We need the pinion that drives a 206 kg robot carriage along an open rack. It sits on a gearmotor that gives 11.5 N m continuously and 34.2 N m at peak, and reaches 250 rpm in short moves. The carriage wants at least 350 N of steady push and 0.7 m/s.

The shaft points down and is Ø16 × 28 below a Ø21 shoulder, with a 5 × 5 key and an M5 thread in its end. The rack is module 2 with a 20° pressure angle. Measured from the shaft's shoulder, its face runs from 1 mm above to 24 mm below. The motor's mount will be placed to suit your diameter, and the mesh is set by hand at assembly.

Expect grinding dust, spatter and many reversals. We build 200 a year.

Push and speed bracket the size. For 350 N the pitch radius may be 11.5 / 350 = 33 mm at most. For 0.7 m/s at 250 rpm it must be at least 27 mm. With module 2, 29 teeth give a radius of 29 mm, 397 N and 0.76 m/s.

It is turned from quenched and tempered 42CrMo4, hobbed, and broached for the key. At the peak of 34.2 / 0.029 = 1,180 N the tooth root sees about 70 MPa over the 24 mm in mesh, so strength is no worry and the tough steel is there for wear. The teeth are thinned by 0.1 mm for backlash.

The pinion is 36 long, more than the rack needs. The lower 7 mm hold a Ø22 recess, where a washer and the end screw's head sit flush. The bore is 29 long, 1 mm more than the shaft, so the screw draws the pinion up against the shoulder and not against the shaft's end.

The model, in build123d:

```python
"""Travel pinion. z points up from its lower end; the shaft's shoulder bears on it at z = 36."""

import math
from typing import NamedTuple
from build123d import *

KEY_W = 5
KEYWAY_DEPTH = 2.3
LEAD_IN = 0.5


class Round(NamedTuple):
    """A turned shape: steps of (diameter, from, to) outside and inside. A pair of diameters is a taper."""

    axis: str
    outer: list
    inner: list = []
    chamfer: float = LEAD_IN


class Gear(NamedTuple):
    module: float
    teeth: int
    start: float
    end: float
    backlash: float = 0.06

    @property
    def radius(self):
        return self.module * self.teeth / 2

    @property
    def blank(self):
        return (self.module * (self.teeth + 2), self.start, self.end)


def polar(r, angle, centre=(0, 0)):
    return (centre[0] + r * math.cos(math.radians(angle)), centre[1] + r * math.sin(math.radians(angle)))


TRAVEL_GEAR = Gear(2, 29, 0, 36, 0.1)
TRAVEL_PINION = Round("z", [TRAVEL_GEAR.blank], [(22, 0, 7), (16, 7, TRAVEL_GEAR.end)])
CUT = Mode.SUBTRACT
CENTRE = ((0, 0),)
FROM_BASE = (Align.CENTER, Align.CENTER, Align.MIN)


def spot(axis, point, w):
    u, v = point
    return Vector({"x": (w, u, v), "y": (u, w, v), "z": (u, v, w)}[axis])


def heading(axis, way=1):
    return spot(axis, (0, 0), math.copysign(1, way))


def level(axis, w):
    return {"x": Plane.YZ.offset(w), "y": Plane.XZ.offset(-w), "z": Plane.XY.offset(w)}[axis]


def facing(axis, point, w, way=1, angle=0):
    """A place whose z runs along the axis and whose x lies at an angle across it."""
    return Plane(spot(axis, point, w), spot(axis, polar(1, angle), 0), heading(axis, way)).location


def outline(points, radius=0):
    turn = sum(a[0] * b[1] - a[1] * b[0] for a, b in zip(points, [*points[1:], points[0]]))
    face = Face(Wire.make_polygon(points if turn > 0 else points[::-1]))
    return face.fillet_2d(radius, face.vertices()) if radius else face


def between(u0, u1, v0, v1, radius=0):
    return outline([(u0, v0), (u1, v0), (u1, v1), (u0, v1)], radius)


def pad(axis, sketch, start, end, mode=Mode.ADD, draft=0):
    """Extrudes a sketch from one level to another; with draft it narrows on the way."""
    placed, way = level(axis, start) * sketch, heading(axis, end - start)
    if not draft:
        return extrude(placed, abs(end - start), dir=way, mode=mode)
    prism = Solid.extrude(placed.face(), way * abs(end - start))
    walls = [face for face in prism.faces() if abs(face.normal_at().dot(way)) < 0.5]
    return add(prism.draft(walls, Plane(facing(axis, (0, 0), start, end - start)), draft), mode=mode)


def rod(axis, d, start, end, points=CENTRE, mode=Mode.ADD):
    with Locations(*[facing(axis, p, start, end - start) for p in points]):
        Cylinder(d / 2, abs(end - start), align=FROM_BASE, mode=mode)


def contour(steps, chamfer, inside=False, blind=False):
    """The (diameter, level) corners of a row of steps, with every outer corner chamfered."""
    sign, points = -1 if inside else 1, []
    sizes = [d if isinstance(d, tuple) else (d, d) for d, _, _ in steps]
    for k, (_, start, end) in enumerate(steps):
        first, last = sizes[k]
        rises = sign * (first - sizes[k - 1][1]) > 3 * chamfer if k else not blind
        falls = k == len(steps) - 1 or sign * (last - sizes[k + 1][0]) > 3 * chamfer
        points += [(first - sign * 2 * chamfer, start), (first, start + chamfer)] if rises and first == last else [(first, start)]
        points += [(last, end - chamfer), (last - sign * 2 * chamfer, end)] if falls and first == last else [(last, end)]
    return [p for k, p in enumerate(points) if not k or p != points[k - 1]]


def spun(axis, points, mode=Mode.ADD, radius=0):
    """Revolves a closed row of (diameter, level) corners."""
    across = spot(axis, (1, 0), 0)
    plane = Plane((0, 0, 0), across, across.cross(heading(axis)))
    revolve(plane * outline([(d / 2, w) for d, w in points], radius), Axis((0, 0, 0), heading(axis)), mode=mode)


def gear_outline(gear):
    """Involute teeth of 20 degrees, the first on the sketch's x."""
    pressure, step = math.radians(20), 360 / gear.teeth
    base, root, tip = gear.radius * math.cos(pressure), gear.radius - 1.25 * gear.module, gear.radius + gear.module

    def half_tooth(r):
        roll = math.acos(base / max(r, base))
        return math.degrees((math.pi * gear.module / 2 - gear.backlash) / (2 * gear.radius) + math.tan(pressure) - pressure - math.tan(roll) + roll)

    radii, edges = [root + (tip - root) * k / 6 for k in range(7)], []
    for k in range(gear.teeth):
        rising = [polar(r, k * step - half_tooth(r)) for r in radii]
        falling = [polar(r, k * step + half_tooth(r)) for r in radii[::-1]]
        edges += [Edge.make_spline(rising), Edge.make_three_point_arc(rising[-1], polar(tip, k * step), falling[0]), Edge.make_spline(falling),
                  Edge.make_three_point_arc(falling[-1], polar(root, (k + 0.5) * step), polar(root, (k + 1) * step - half_tooth(root)))]
    return Face(Wire(edges))


def toothed(shape, gear):
    """A gear with its hub and bore."""
    start, end = shape.inner[0][1], shape.inner[-1][2]
    pad(shape.axis, gear_outline(gear), gear.start, gear.end)
    for step in shape.outer:
        if step != gear.blank:
            rod(shape.axis, *step)
    spun(shape.axis, [(0, start), *contour(shape.inner, shape.chamfer, True), (0, end)], CUT)


def keyway(axis, d, start, end, width=KEY_W):
    pad(axis, between(0, d / 2 + KEYWAY_DEPTH * width / KEY_W, -width / 2, width / 2), start, end, CUT)


with BuildPart() as pinion:
    toothed(TRAVEL_PINION, TRAVEL_GEAR)
    keyway("z", *TRAVEL_PINION.inner[1])

result = pinion.part
```
